Design a robot's upper arm link, 400 a year, painted.

Datum: the output face of the twist joint at its top, on the arm's axis; z down, x sideways, y rearward. That joint drops in from above: 82 mm flange seated at z = 9.5, 66 mm case below it to z = 77, six M3 on 74 mm. A 90 mm ring sits above z = 5.3.

The elbow's axis runs along x at z = 233. Its barrel is 82 mm across and 77 long, and is held at both ends by plates with 52 mm pilots, 69 mm flanges and six M3 on 60 mm. The end on the robot's right, in either arm, also has three 4 mm dowels, on the same circle midway between screws, and carries all the torque: 27.5 N m, 60 at peak. A 4 mm cable runs inside to that end.

The elbow folds forward to 150°. The forearm then needs a hollow of 50 mm radius inside a 2.5 mm lining, so 52.5 mm in the casting, about an axis that leans 30° from the arm's and passes 7 mm in front of the elbow's. Keep within 105 mm across.

A closed, curved tube with a joint at each end is work for a core. From solid it would start as a 6.9 kg block. At 400 a year sand casting fits, in A356 heat-treated to T6, with the joint seats and screw holes machined.

The walls are 4 mm, and 3 mm in the lip over the forearm's hollow, with 1.5° of draft from a parting down the middle. The front is cut away for the folded forearm, just where the elbow's rings meet the wall. So each 84 mm ring gets a gusset 7 mm thick with a 12 mm fillet, which carries the torque back into the side wall.

The slot for the barrel is 79.4 mm wide, 1.2 mm clear at each end. A groove in the driven cheek's inner face leads the cable to the plate. A bar across the hollow takes the lining's two screws.

The model, in FreeCAD:

```python
"""Upper arm. The origin is the brief's datum, but z points up here, so the arm hangs toward -z; -x is the robot's right."""

import math
import FreeCAD as App
import Part
from FreeCAD import Vector

PITCH = {2: 0.4, 2.5: 0.45, 3: 0.5, 4: 0.7, 5: 0.8, 6: 1, 8: 1.25, 12: 1.75, 16: 2}
DOWEL_PRESS = -0.02
LEAD = 0.5  # lead-in chamfer of seats and pilots
WALL = 2.5
ELBOW_AT = 233
CAST_WALL, DRAFT = 4, 1.5
CHEEK_GAP = 1.2
CHEEK_WEB = 6
CHEEK_T = 12
CHEEK_BORE, CHEEK_RECESS, CHEEK_PCD, CABLE_GROOVE = 52, 70, 60, 10
CHEEK_DOWEL, CHEEK_DOWELS = (4, 8), (30, 150, 210)  # they carry a drive plate's torque into its cheek, and let it on one way only
RING_T = 4.5
RING_GAP = 0.8
UPPER_ROWS = [(RING_T + RING_GAP, 45, 45, 2), (32, 45, 47, 2.4), (64, 45, 48, 2.8), (120, 44, 47, 3.1), (170, 44, 44, 4), (205, 46, 41, 6), (ELBOW_AT + 4, 46, 38, 6)]
ELBOW_R = 42
ELBOW_EDGE = 2.5
ELBOW_CAP_T = 1.8
GROOVE_LEAN = 25
ELBOW_PAD, ELBOW_GROOVE = (24, 56), (38, 64)  # inside, where a ring joins the wall: radius and place; the cable's groove runs out between these
ROOT_T, ROOT_FILLET, ROOT_LEAN = 7, 12, 10  # each ring's gusset: thickness, front fillet, lean of its back edge
ROOT_FADE, ROOT_FRONT = (46, 94), 62  # it fades into the wall between these heights over the elbow's axis, and its front edge ends at this one
CAST_FILLET = 3
SCOOP_R, SCOOP_LEAN, SCOOP_SHIFT, SCOOP_BAR, SCOOP_LIP, SCOOP_SCREWS = 50, 30, 7, 100, 152, 22  # the hollow that the folded forearm lies in
SCOOP_EDGE = 32  # on the flanks the casting ends square, so far from the scoop's axis


class Drive:
    """A hollow joint module. z = 0 is the output face, and z runs to the rear"""

    def __init__(self, case, length, flange, seat_at, mount):
        self.case = case
        self.length = length
        self.flange = flange
        self.seat_at = seat_at  # the flange's back
        self.mount = mount  # circle, thread, count
        self.half = length / 2


MEDIUM = Drive(case=66, length=77, flange=82, seat_at=9.5, mount=(74, 3, 6))
X = Vector(1, 0, 0)
Z = Vector(0, 0, 1)


def sin(degrees):
    return math.sin(math.radians(degrees))


def cos(degrees):
    return math.cos(math.radians(degrees))


def pos(x, y, z):
    return App.Placement(Vector(x, y, z), App.Rotation())


def placed(shape, place):
    return shape.transformed(place.toMatrix())


def frame(point, z, y=None):
    """A place whose z axis points along z. For a hole or a screw, z points out of the material."""
    turn = App.Rotation(Z, z) if y is None else App.Rotation(y.cross(z), y, z, "ZXY")
    return App.Placement(point, turn)


def bolt_circle(pcd, count, z=0, phase=0):
    return [pos(pcd / 2 * cos(phase + 360 * k / count), pcd / 2 * sin(phase + 360 * k / count), z) for k in range(count)]


def on(place, frames):
    return [place * f for f in frames]


def deeper(frames, depth):
    return [f * pos(0, 0, -depth) for f in frames]


def face_of(points):
    return Part.Face(Part.makePolygon(points + points[:1]))


def hole(frames, d, depth, above=0):
    return [placed(Part.makeCylinder(d / 2, depth + above, Vector(0, 0, -depth)), f) for f in frames]


def cone(frames, top, low, depth):
    return [placed(Part.makeCone(low / 2, top / 2, depth, Vector(0, 0, -depth)), f) for f in frames]


def seat(frames, d, depth):
    """A bore with its lead-in."""
    return hole(frames, d, depth) + cone(frames, d + 2 * LEAD, d, LEAD)


def tapped(frames, m, depth):
    """A blind thread, drilled three pitches deeper."""
    return hole(frames, m, depth) + hole(frames, round(m - PITCH[m], 2 if m < 4 else 1), depth + 3 * PITCH[m])


def spline_poles(points, tangents):
    """Poles of the cubic spline that passes the points at 0, 1, 2... with these tangents at its ends."""
    last = len(points) - 2
    poles = [points[0], points[0] + tangents[0] * (1 / 3), *points[1:-1], points[-1] - tangents[1] * (1 / 3), points[-1]]
    for _ in range(40):
        for k in range(1, last + 1):
            a = 1 / 4 if k == 1 else 1 / 6
            c = 1 / 4 if k == last else 1 / 6
            poles[k + 1] = (points[k] - poles[k] * a - poles[k + 2] * c) * (1 / (1 - a - c))
    return poles


def section(z, across, high, n, slope):
    """An oval across Z, n for how full it is; both halves lean in from the parting by the draft."""
    edges = []
    for way in (1, -1):
        lean, turns = slope * high, [k * math.pi / 400 for k in range(401)]
        rise = [abs(math.sin(t)) ** (2 / n) if 0 < k < 400 else 0 for k, t in enumerate(turns)]
        fine = [Vector(way * high * r, (across - lean * r) * math.copysign(abs(math.cos(t)) ** (2 / n), math.cos(t)), z) for t, r in zip(turns, rise)]
        run = [0]
        for a, b in zip(fine, fine[1:]):
            run.append(run[-1] + (b - a).Length)
        points = [fine[0]]
        for k in range(1, 12):
            s = run[-1] * k / 12
            i = max(j for j in range(400) if run[j] <= s)
            points.append(fine[i] + (fine[i + 1] - fine[i]) * ((s - run[i]) / (run[i + 1] - run[i])))
        points.append(fine[-1])
        tangents = [Vector(end * way * high, -lean, 0).normalize() * (run[-1] / 12) for end in (1, -1)]
        curve = Part.BSplineCurve()
        curve.buildFromPolesMultsKnots(spline_poles(points, tangents)[::way], [4] + [1] * 11 + [4], [float(k) for k in range(13)], False, 3)
        edges.append(curve.toShape())
    return Part.Wire(edges)


def row_at(rows, depth):
    """The row at any depth, on curves that pass through the given rows and never overshoot them."""
    rates = [[(v - u) / (b[0] - a[0]) for u, v in zip(a, b)] for a, b in zip(rows, rows[1:])]
    slopes = [rates[0], *([2 * p * q / (p + q) if p * q > 0 else 0 for p, q in zip(a, b)] for a, b in zip(rates, rates[1:])), rates[-1]]
    k = min(max(sum(r[0] <= depth for r in rows) - 1, 0), len(rows) - 2)
    h = rows[k + 1][0] - rows[k][0]
    t = min(max((depth - rows[k][0]) / h, 0), 1)
    return [(1 + 2 * t) * (1 - t) ** 2 * a + t * (1 - t) ** 2 * h * p + t * t * (3 - 2 * t) * b + t * t * (t - 1) * h * q for a, b, p, q in zip(rows[k], rows[k + 1], slopes[k], slopes[k + 1])]


def limb(rows, wall=0, start=None, end=None):
    """A smooth solid that hangs down z through rows (depth, half width, half depth, fullness), parted square to x; with wall, the room inside it."""
    start, end = rows[0][0] if start is None else start, rows[-1][0] if end is None else end
    wires = []
    for k in range(14):
        depth = start + (end - start) * k / 13
        _, wide, deep, n = row_at(rows, depth)
        wires.append(section(-depth, deep - wall, wide - wall, n, math.tan(math.radians(DRAFT))))
    return Part.makeLoft(wires, True, False, False, 8)


def drive_seat(place, d, depth):
    """The bore and the tapped holes that take a module; place is the face under its flange."""
    return seat([place], d.case, depth) + tapped(on(place, bolt_circle(d.mount[0], d.mount[2])), d.mount[1], 2.25 * d.mount[1])


def cheek_screws(z):
    return bolt_circle(CHEEK_PCD, 6, z)


def cheek_dowels(z):
    return [bolt_circle(CHEEK_PCD, 1, z, angle)[0] for angle in CHEEK_DOWELS]


def hull(big, small, apart):
    """Two circles and their tangents; the small one lies along y."""
    touch = math.degrees(math.asin((big - small) / apart))
    a, b = Vector(big * cos(touch), big * sin(touch), 0), Vector(small * cos(touch), apart + small * sin(touch), 0)
    c, d = Vector(-b.x, b.y, 0), Vector(-a.x, a.y, 0)
    edges = [Part.LineSegment(a, b), Part.Arc(b, Vector(0, apart + small, 0), c), Part.LineSegment(c, d), Part.Arc(d, Vector(0, -big, 0), a)]
    return Part.Face(Part.Wire([e.toShape() for e in edges]))


def cheek_seat(place, driven=True):
    """place is a module's end, pointing outward."""
    top = place * pos(0, 0, CHEEK_WEB)
    tools = hole([top], CHEEK_RECESS, 0, 10)
    tools += seat([top], CHEEK_BORE, CHEEK_WEB)
    tools += hole(on(place, cheek_screws(CHEEK_WEB)), 3, CHEEK_WEB)
    if driven:
        tools += hole(on(place, cheek_dowels(CHEEK_WEB)), CHEEK_DOWEL[0] + DOWEL_PRESS, CHEEK_WEB)
    return tools


def cheek_groove(place, deep_to, ends_at):
    """The cable's way from a drive plate along the cheek's inner face, toward y of the place."""
    outline = [(CHEEK_BORE / 2 - 5, -4), (ends_at, -4), (deep_to, CHEEK_WEB - 0.6), (CHEEK_RECESS / 2 + 1.5, CHEEK_WEB - 0.6),
               (CHEEK_RECESS / 2 + 0.5, CHEEK_WEB + 0.4), (CHEEK_BORE / 2 - 5, CHEEK_WEB + 0.4)]
    face = face_of([Vector(-CABLE_GROOVE / 2, u, v) for u, v in outline])
    return placed(face.extrude(X * CABLE_GROOVE), place)


ELBOW_CHEEKS = [frame(Vector(s * MEDIUM.half, 0, -ELBOW_AT), X * s, Vector(0, sin(GROOVE_LEAN), cos(GROOVE_LEAN))) for s in (-1, 1)]
ELBOW_T = CHEEK_T + 0.5 - ELBOW_CAP_T  # the elbow rings' outer faces
SCOOP = frame(Vector(0, -SCOOP_SHIFT, -ELBOW_AT), Vector(0, -sin(SCOOP_LEAN), cos(SCOOP_LEAN)), Vector(0, cos(SCOOP_LEAN), sin(SCOOP_LEAN)))
INSERT_SCREWS = [SCOOP * frame(Vector(SCOOP_R * sin(t), SCOOP_R * cos(t), SCOOP_BAR), Vector(-sin(t), -cos(t), 0)) * pos(0, 0, -0.1) for t in (-SCOOP_SCREWS, SCOOP_SCREWS)]


def scoop(radius, start=-60, end=260):
    return placed(Part.makeCylinder(radius, end - start), SCOOP * App.Placement(Vector(0, 0, start), App.Rotation(Z, -90)))


def scoop_edge():
    """Cuts the casting's edge square where the scoop leaves the flanks."""
    return placed(Part.makeBox(120, 12, 160, Vector(-60, SCOOP_EDGE - 12, 0)), SCOOP)


def elbow_slot():
    """The room of the elbow's barrel, and of the foot under it that carries the forearm."""
    r, wide = MEDIUM.flange / 2 + 2, MEDIUM.half + CHEEK_GAP
    low, high = -14 - 80 / 2, -14 + 80 / 2
    y = math.sqrt(r ** 2 - high ** 2)
    points = [Vector(-wide, u, v - ELBOW_AT) for u, v in [(-y, high), (-62, high), (-62, low), (62, low), (62, high), (y, high)]]
    arc = Part.Arc(points[-1], Vector(-wide, 0, r - ELBOW_AT), points[0]).toShape()
    slot = Part.Face(Part.Wire([arc, *Part.makePolygon(points).Edges])).extrude(X * 2 * wide)
    slot = slot.makeFillet(CAST_FILLET + 1, [e for e in slot.Edges if e.BoundBox.XLength > wide])
    return slot.makeFillet(CAST_FILLET, [e for e in slot.Edges if e.BoundBox.XLength < 0.1])


def root_outline(height):
    """A ring with its gusset, at a height over the ring's inner face. The front edge follows the scoop's, and the back edge is a tangent."""
    r, edge = ELBOW_R + 0.2, SCOOP_EDGE - 0.6
    inset = height * math.tan(math.radians(4))
    front = Vector(0, (edge - ROOT_FRONT * sin(SCOOP_LEAN)) / cos(SCOOP_LEAN) - SCOOP_SHIFT, ROOT_FRONT)
    back = Vector(0, (r - ROOT_FADE[1] * sin(ROOT_LEAN)) / cos(ROOT_LEAN), ROOT_FADE[1])

    # the edges' outward normals, and the corners moved in by the taper
    front_out = Vector(0, -cos(SCOOP_LEAN), -sin(SCOOP_LEAN))
    back_out = Vector(0, cos(ROOT_LEAN), sin(ROOT_LEAN))
    top_out = X.cross(back - front).normalize()
    front = front - (front_out + top_out) * (inset / (1 + front_out.dot(top_out)))
    back = back - (back_out + top_out) * (inset / (1 + back_out.dot(top_out)))

    # the front fillet touches the ring and the front edge
    off = edge - SCOOP_SHIFT * cos(SCOOP_LEAN) - ROOT_FILLET
    along = math.sqrt((r + ROOT_FILLET) ** 2 - off ** 2)
    centre = front_out * -off + Vector(0, -sin(SCOOP_LEAN), cos(SCOOP_LEAN)) * along
    toward = centre * (1 / (r + ROOT_FILLET))
    on_ring = toward * (r - inset)
    on_front = centre - front_out * (ROOT_FILLET + inset)
    middle = centre - (toward + front_out).normalize() * (ROOT_FILLET + inset)
    tangent = back_out * (r - inset)
    below = (toward + back_out).normalize() * (inset - r)

    at = Vector(MEDIUM.half + CHEEK_GAP + height, 0, -ELBOW_AT)
    edges = [Part.Arc(on_ring + at, below + at, tangent + at), Part.LineSegment(tangent + at, back + at), Part.LineSegment(back + at, front + at),
             Part.LineSegment(front + at, on_front + at), Part.Arc(on_front + at, middle + at, on_ring + at)]
    return Part.Wire([e.toShape() for e in edges])


def elbow_roots():
    """The gussets that carry the elbow's torque from the rings into the walls."""
    outer, (full, high) = MEDIUM.half + CHEEK_GAP + ROOT_T, (h - ELBOW_AT for h in ROOT_FADE)
    root = Part.makeLoft([root_outline(0), root_outline(ROOT_T)], True, True)
    fade = face_of([Vector(u, -2 * ELBOW_R, v) for u, v in [(outer, full), (outer, high), (outer - ROOT_T + 1, high)]])
    root = root.cut(fade.extrude(Vector(0, 4 * ELBOW_R, 0)))
    return [root, root.mirror(Vector(0, 0, 0), X)]


def elbow_rings():
    height = ELBOW_T - CHEEK_GAP
    ring = Part.makeCone(ELBOW_R + 0.3, ELBOW_R - 0.3, height)
    ring = ring.makeFillet(ELBOW_EDGE, [e for e in ring.Edges if e.BoundBox.ZMin > height - 0.1])
    return [placed(ring, place * pos(0, 0, CHEEK_GAP)) for place in ELBOW_CHEEKS]


def upper_arm_room():
    """What the core forms besides the scoop: the hollow, less the bar that the insert is screwed to, the lip over it, and a pad at each ring's root."""
    room = limb(UPPER_ROWS, CAST_WALL, MEDIUM.seat_at + 11, ELBOW_AT - 18)
    room = room.cut(scoop(SCOOP_R + WALL + 7, SCOOP_BAR - 5, SCOOP_BAR + 5))
    room = room.cut(scoop(SCOOP_R + WALL + 3, SCOOP_LIP))
    for place in ELBOW_CHEEKS:
        pad = hull(ELBOW_R - 1, *ELBOW_PAD).extrude(Z * 12)
        room = room.cut(placed(pad, place * pos(0, 0, CHEEK_GAP)))
    return room


arm = limb(UPPER_ROWS)
for tool in (upper_arm_room(), scoop(SCOOP_R + WALL), scoop_edge(), elbow_slot()):
    arm = arm.cut(tool)
arm = arm.multiFuse(elbow_roots() + elbow_rings()).removeSplitter()

tools = [cheek_groove(ELBOW_CHEEKS[0], *ELBOW_GROOVE)]
for place, driven in zip(ELBOW_CHEEKS, (True, False)):
    tools += cheek_seat(place, driven)
tools += hole([pos(0, 0, -MEDIUM.seat_at)], MEDIUM.flange + 0.4, 0, 8)
tools += drive_seat(pos(0, 0, -MEDIUM.seat_at), MEDIUM, 12)
tools += hole(deeper(INSERT_SCREWS, WALL), 2.5, 7.5, 0.5)
for tool in tools:
    arm = arm.cut(tool)

result = arm
Part.show(result)
```
